The camera boom is a hollow sheet-metal box with a long window right through it. Without a lining, rain gets in at the window's edges and reaches the cables inside. A separate piece lines the lower part, and you line the rest.

Lay the datum on the back of the front wall, with v up the boom from its foot and x from the centre. The lower piece ends at v = 329.8. There the window is 72 mm either side of centre. It narrows to 56 at its top, v = 545, with corners of 24 mm radius. The back wall isn't parallel: it is 53 mm behind the front wall at v = 330 and 36 at the top. Both walls have 4 mm screw holes opposite each other, at x = ±66, v = 505.

Stay within 20 mm of the window's edge, as cables pass outside. No load but a hand. Outdoors, 30 a year.

The depth changes all the way up, and the sides taper as well. Printing in PA12 gives that shape directly, and 30 a year would never pay for a mould.

The liner is an upside-down U with a 3 mm wall, flush with the window's edge inside. Its front rim is flat against the front wall. Its rear rim is cut to the slope of the back wall, so both rims close along their whole length. The lower end stops at v = 330.2, which leaves 0.4 mm to the next piece. Left bare, that joint lets rain that runs down the sides creep through to the cables. So butyl tape 20 mm wide covers it on the outside of both legs, and laps each piece by 9.8 mm. Each leg takes a strip 53 mm long, from wall to wall, pressed on after painting and before the back wall is screwed on.

Two 12 mm bosses stand on the outside, at the screw holes. They run from wall to wall, about 39 mm there, and have a 2.8 mm pilot hole 13 mm deep in each end for tapping screws. So the same boss holds both walls. They reach 13 mm from the window's edge and leave the cables their way. The liner is painted for outdoor use.

The part in build123d (millimetres):

```python
"""Upper liner. x runs across the boom and y up it, as the brief's v. z = 0 is the front wall's outer face, so the brief's datum and the liner's front rim lie at z = -3."""

import math
from build123d import *

SKIN = 2
DECK_Z = 858
BOOM_PAD_T = 12
SNOUT_Y = 968
BOOM_T = 3
BOOM_HEEL_Y = -858
BOOM_NECK_Z = 1370
BOOM_FOOT_T = HEAD_PLATE_T = 12
BOOM_Z = DECK_Z + BOOM_PAD_T + BOOM_FOOT_T
HEAD_Y = -1310
NECK_Y = -1272
NECK_Z = 1382
WINDOW = [(-95, 22, 30), (95, 22, 30), (56, 545, 24), (-56, 545, 24)]  # opening in the boom's face: across, along, radius
LINER_SPLIT, LINER_STATIONS = 330, (48, 290, 505)
TAPPING_HOLE = 2.8
SIDES = (1, -1)
X = Vector(1, 0, 0)
ON_BASE, FROM_TOP = (Align.CENTER, Align.CENTER, Align.MIN), (Align.CENTER, Align.CENTER, Align.MAX)
CUT = Mode.SUBTRACT


def seat(point, axis, along=None):
    """A place whose z points along axis: for a screw, out of the work."""
    return Plane(origin=point, z_dir=axis, x_dir=along).location


def within(place, seats):
    """Seats in the coordinates of the piece that stands at place."""
    return [place.inverse() * s for s in seats]


def sunk(seats, depth):
    return [s * Pos(0, 0, -depth) for s in seats]


def holes(seats, d, depth):
    with Locations(*sunk(seats, -0.5)):
        Cylinder(d / 2, depth + 0.5, align=FROM_TOP, mode=CUT)


def block(x0, x1, y0, y1, z0, z1, mode=Mode.ADD):
    with Locations(((x0 + x1) / 2, (y0 + y1) / 2, (z0 + z1) / 2)):
        Box(abs(x1 - x0), abs(y1 - y0), abs(z1 - z0), mode=mode)


def post(place, d, height, mode=Mode.ADD):
    with Locations(*(place if isinstance(place, list) else [place])):
        Cylinder(d / 2, height, align=ON_BASE, mode=mode)


def outline(corners):
    """A face through (x, y) corners; a third number rounds that corner."""
    points, runs = [Vector(*c[:2]) for c in corners], []
    for k, (p, c) in enumerate(zip(points, corners)):
        a, b = (points[k - 1] - p).normalized(), (points[(k + 1) % len(points)] - p).normalized()
        r, half = c[2] if len(c) > 2 else 0, math.radians(a.get_angle(b)) / 2
        back = r / math.tan(half)
        runs.append((p + a * back, p + (a + b).normalized() * (r / math.sin(half) - r), p + b * back) if r else (p, None, p))
    edges = []
    for (start, mid, end), following in zip(runs, runs[1:] + runs[:1]):
        edges += [Edge.make_three_point_arc(start, mid, end)] if mid is not None else []
        edges += [Edge.make_line(end, following[0])] if (end - following[0]).length > 1e-6 else []
    return Face(Wire(edges))


def slab(corners, thickness, plane=Plane.XY, mode=Mode.ADD):
    plane = plane if isinstance(plane, Plane) else Plane(plane)
    extrude(plane * outline(corners), amount=abs(thickness), dir=plane.z_dir * math.copysign(1, thickness), mode=mode)


BOOM_WAY = Vector(0, HEAD_Y + SNOUT_Y, BOOM_NECK_Z - BOOM_Z).normalized()
BOOM_FACE = seat((0, -SNOUT_Y, BOOM_Z), X.cross(BOOM_WAY), X)  # y runs up the boom, z out of its face
BACK_WAY = Vector(0, NECK_Y - BOOM_HEEL_Y, NECK_Z - BOOM_Z).normalized()
BOOM_BACK = seat((0, BOOM_HEEL_Y, BOOM_Z), X.cross(BACK_WAY), X)
LINER_BOSSES = [(s * (WINDOW[1][0] + (WINDOW[2][0] - WINDOW[1][0]) * (v - WINDOW[1][1]) / (WINDOW[2][1] - WINDOW[1][1]) + 7), v) for v in LINER_STATIONS for s in SIDES]
LINER_SCREWS = [BOOM_FACE * Pos(*at) for at in LINER_BOSSES]
BACK_SCREWS = [seat(Plane(BOOM_BACK).intersect(Axis(s.position, Plane(s).z_dir)), BACK_WAY.cross(X)) for s in LINER_SCREWS]
v0 = LINER_SPLIT + 0.2  # butyl tape covers the joint, on the outside of both legs
v1 = 600

wall, inner = 3, Plane.XY.offset(-BOOM_T)
with BuildPart() as part:
    slab([(x + math.copysign(wall, x), v + (wall if v > LINER_SPLIT else -wall), r + wall) for x, v, r in WINDOW], -120, inner)
    post([Pos(*at, -BOOM_T - 120) for at in LINER_BOSSES], 12, 120)
    slab(WINDOW, -120, inner, CUT)
    split(bisect_by=Plane(BOOM_FACE.inverse() * BOOM_BACK).offset(SKIN))
    block(-150, 150, v0, v1, -130, 0, Mode.INTERSECT)
    holes(within(BOOM_FACE, sunk(LINER_SCREWS, BOOM_T) + sunk(BACK_SCREWS, SKIN)), TAPPING_HOLE, 13)

result = part.part
```
